A pump cable's controller plug needs 56 of these contacts, 112,000 a year, each carrying up to 1.5 A into a socket made for a 1.0 mm pin. Each stands in a 2.0 mm hole through a plastic floor 3 mm thick, and a plate bonded to the floor's mating face traps it with a pocket 2.5 mm wide and 0.9 mm deep that narrows to a 1.2 mm hole; the tip must reach 7 mm forward of that face. Ribs stand 4 mm high behind the floor, and beyond them a wire of up to AWG20 is soldered on by hand, with the next contact 4 mm away; mating pushes each pin back with about 100 / 60 = 1.7 N, in clean air at 0 to 60 C.

At 112,000 a year, heading from wire beats turning, which would cut most of the brass away as chips. C260 is ductile enough to be upset and extruded cold. Gold over nickel keeps the contact resistance low.

A collar 2.3 mm across and 0.8 mm thick sits in the pocket with 0.1 mm of end play. It rests on the floor when the socket pushes, and the plate holds it when the socket pulls. Between neighbouring signal collars 1.7 mm remains.

The 1.8 mm shank is 10 mm long: 3 mm for the floor, 4 mm for the ribs and 3 mm for the solder cup, which therefore stands wholly clear of the ribs. The cup is 1.1 mm wide, so its depth stays under three diameters, within reach of a heading punch. A 0.6 mm slot sawn across it lets air out and shows the solder. The 1.0 mm tip is rounded by 0.4 mm so that it finds the socket.

CAD program (FreeCAD, mm):

```python
"""Signal pin."""

import FreeCAD as App
import Part
from FreeCAD import Vector

SIGNAL = (1, 1.8, 2.3, 1.1)
PIN_L, COLLAR_L, SHANK_L, CUP_L = 6.2, 0.8, 10, 3
CUP_SLOT_W, CUP_SLOT_L = 0.6, 1.7  # a slot across each cup vents it and shows the solder


def rod(d, z0, z1):
    """A round step about z."""
    return Part.makeCylinder(d / 2, z1 - z0, Vector(0, 0, z0))


def rims(piece, *places):
    """The round edges at the given (diameter, z)."""
    return [e for e in piece.Edges if isinstance(e.Curve, Part.Circle) for d, z in places if abs(2 * e.Curve.Radius - d) + (e.Curve.Center - Vector(0, 0, z)).Length < 0.01]


def solder_cup(mouth, cup):
    """A slotted hole upward from the height of its mouth."""
    slot = Part.makeBox(2 * cup, CUP_SLOT_W, 2 * CUP_SLOT_L, Vector(-cup, -CUP_SLOT_W / 2, mouth - CUP_SLOT_L))
    return rod(cup, mouth, mouth + CUP_L).fuse(slot)


def pin(tip, body, collar, cup, length=PIN_L, shank=SHANK_L):
    """The collar sits on z = 0, the solder cup opens downward."""
    contact = rod(body, -shank, 0).multiFuse([
        rod(collar, 0, COLLAR_L),
        rod(tip, COLLAR_L, COLLAR_L + length),
    ]).removeSplitter()
    contact = contact.makeFillet(0.4 * tip, rims(contact, (tip, COLLAR_L + length)))
    return contact.cut(solder_cup(-shank, cup)).removeSplitter()


result = pin(*SIGNAL)
Part.show(result)
```
